Users open this door by hand at every charge to take a 13 g pouch cell out of the belly of a toy quadcopter. The bay's rim is the datum plane: its walls, measured at the roof, are 1.1 mm thick (0.9 mm at the rim, by 0.6 degrees of draft on each face), with their outer faces at x −22.8 and 24 and y ±14, with the ground 4.4 mm below. The back wall has two windows 4 mm wide at y ±5, starting 1.5 mm above the rim, and each side wall has one 3.8 mm wide at x 9, starting 6 mm above it; all end at the bay's roof, 9.1 mm above the rim, and with the door shut no gap over 2 mm may stay open at them. Four foam pads stuck under the cell, 2 mm thick and squeezed to 1.35 mm, press the shut door down onto whatever holds it. A hard landing throws the cell on the door with 27 N. The maker's moulds have no side slides, and 50,000 doors are made a year.

Frequent opening asks for a plastic that bends again and again, so the door is moulded in PP. Two hooks, 3.6 mm wide and 1 mm thick, enter the back windows. The door then swings up until a latch clicks at each side.

A latch is 9 mm wide and 1.3 mm thick, and its barb bites 0.8 mm, less than the wall's thickness, so it can't touch the cell. With a rigid root the strain would be 1.5 × 1.3 × 0.8 / 6.5² = 3.7%, which suits PP. The holding face stands 70 degrees to the door's travel, so a blow from the cell hardly spreads the latches, while a nail on the 2 mm lip beside one tips it out.

The back wall behind the hooks is 17 mm wide and covers their windows but for the top 1.5 mm. It tapers to make room for 11 degrees of swing with the hooks fully in. The barbs only clear the rim at 15 degrees, so the door starts 0.4 mm further back, with its hooks about half in, and is pushed forward as it closes. Openings in the plate under hooks and barbs let the mould form them in a straight pull.

The model, in CadQuery:

```python
"""Battery door, in its shut place: z is up from the ground, and the bay's rim lies at z 4.4. Hooks in at the back and swings up until both latches click; a nail on the lip beside a latch tips it out of its window."""

import math
import cadquery as cq

WING_SEAM = 17  # height of the frame's seam at the wing motors; the bay's rim lies CUP_DEPTH below it
WALL = 1
DRAFT = 0.6
TRAY_Z = 13.5
CUP_DEPTH = 12.6
LEAD_IN = 0.3
PLAY = 0.2  # between a latch and the bay's wall
BAY_X, BAY_W, BAY_WALL, BAY_R = (-22.8, 24), 28, 1.1, 1.8  # battery bay, outside; it has no opening that a twig could reach the cell through
BAY_Z = WING_SEAM - CUP_DEPTH
DOOR_T, DOOR_GAP, DOOR_LIP, DOOR_SWING = 1.3, 0.25, 2, 11  # the pads hold the door off the rim, on its hooks and latches
DOOR_Z = BAY_Z - DOOR_GAP
HOOK_Y, HOOK_W, HOOK_T, HOOK_BAR, HOOK_REACH, HOOK_PLAY = 5, 3.6, 1, 1.5, 1, 0.3
SHIELD_W, SHIELD_T, SHIELD_Z = 17, 1.8, 12  # the door's back wall covers the hooks' windows in the bay, and tapers for the swing
LATCH_X, LATCH_W, LATCH_T, LATCH_BAR, LATCH_BARB_W, LATCH_BITE = 9, 9, 1.3, 6, 3.4, 0.8
LATCH_RAMP, LATCH_LEAD_IN = 70, 30  # from the way that the door moves
ON_FLOOR = (True, True, False)


def tan(degrees):
    return math.tan(math.radians(degrees))


def side_prism(points, width, plane="XZ", origin=(0, 0, 0)):
    """A side view drawn out evenly to both sides."""
    return cq.Workplane(plane, origin=origin).polyline(points).close().extrude(width / 2, both=True)


def taper_box(length, width, z0, z1, draft, at=(0, 0)):
    """A block that has its size at z0 and narrows toward z1; a negative draft widens it."""
    less = abs(z1 - z0) * tan(draft)
    return (
        cq.Workplane("XY", origin=(*at, z0))
        .rect(length, width)
        .workplane(offset=z1 - z0)
        .rect(length - 2 * less, width - 2 * less)
        .loft(ruled=True)
    )


def latch_barb():
    """Root, lower and upper corner of the tip, and top of a barb on the left latch: y, z. Its ramp rests on the edge of the bay's window."""
    wall = BAY_W / 2 - (TRAY_Z - BAY_Z - LATCH_BAR) * tan(DRAFT)
    root, tip, bar = BAY_W / 2 + PLAY, wall - LATCH_BITE, BAY_Z + LATCH_BAR
    under = bar + LATCH_BITE / tan(LATCH_RAMP)
    return [(root, bar - (root - wall) / tan(LATCH_RAMP)), (tip, under), (tip, under + LEAD_IN), (root, under + LEAD_IN + (root - tip) / tan(LATCH_LEAD_IN))]


def door_windows():
    """Openings under hooks and barbs, through which the mould forms them."""
    low = DOOR_Z - DOOR_T - 1
    hooks = [taper_box(HOOK_REACH + HOOK_PLAY + 0.1, HOOK_W + 0.1, BAY_Z + HOOK_BAR, low, -1, (BAY_X[0] + (HOOK_REACH - HOOK_PLAY + 0.1) / 2, y)) for y in (HOOK_Y, -HOOK_Y)]
    root, tip, *_ = latch_barb()
    lean = (tip[1] - low) * tan(DRAFT)
    barb = side_prism(
        [(root[0] + lean, low), root, tip, (tip[0] - 0.5, tip[1]), (tip[0] - 0.5 - lean, low)], 40, "YZ"
    ).intersect(taper_box(LATCH_BARB_W + 0.1, 40, tip[1] + 1, low, -DRAFT, (LATCH_X, 0)))
    return [*hooks, barb, barb.mirror("XZ")]


def latch():
    """The springy arm on the door's left side, with its barb."""
    barb = latch_barb()
    inner, top = barb[-1]
    lean = (top - DOOR_Z) * tan(DRAFT)
    arm = taper_box(LATCH_W, LATCH_T, DOOR_Z, top, DRAFT, (LATCH_X, inner - lean + LATCH_T / 2))
    return arm.union(side_prism([*barb, (inner + 0.3, top), (inner + 0.3, barb[0][1])], LATCH_BARB_W, "YZ", (LATCH_X, 0, 0)))


def shield(back, knee):
    """The door's back wall, which carries the hooks up to its knee."""
    inner = back + SHIELD_T
    wall = side_prism([(back, DOOR_Z), (inner, DOOR_Z), (inner - 0.05, knee), (inner - (SHIELD_Z - knee) * tan(DOOR_SWING), SHIELD_Z), (back + 0.1, SHIELD_Z)], 2 * SHIELD_W)
    return wall.intersect(taper_box(100, SHIELD_W, DOOR_Z, SHIELD_Z, 1))


def plate(x, length, width):
    """A flat piece of the door with round corners."""
    return (
        cq.Workplane("XY", origin=(x, 0, DOOR_Z - DOOR_T))
        .box(length, width, DOOR_T, centered=ON_FLOOR)
        .edges("|Z")
        .fillet(BAY_R)
    )


back, top = BAY_X[0] - HOOK_PLAY - SHIELD_T, BAY_Z + HOOK_BAR + HOOK_T
door = plate((back + BAY_X[1]) / 2, BAY_X[1] - back, BAY_W)
door = door.union(plate(LATCH_X, LATCH_W, BAY_W + 2 * (PLAY + LATCH_T + DOOR_LIP)))
pad = cq.Workplane("XY", origin=(BAY_X[1] - BAY_WALL / 2, 0, DOOR_Z)).box(
    BAY_WALL - PLAY, BAY_W / 2, DOOR_GAP, centered=ON_FLOOR
)  # bears on the bay's front wall
hooks = (
    cq.Workplane("XY", origin=(BAY_X[0] - HOOK_PLAY - WALL / 2, 0, top - HOOK_T))
    .pushPoints([(0, HOOK_Y), (0, -HOOK_Y)])
    .box(HOOK_REACH + HOOK_PLAY + WALL / 2, HOOK_W, HOOK_T, centered=(False, True, False))
)
door = door.union(pad).union(shield(back, top)).union(hooks)
door = door.union(latch()).union(latch().mirror("XZ"))
for window in door_windows():
    door = door.cut(window)

result = door
```
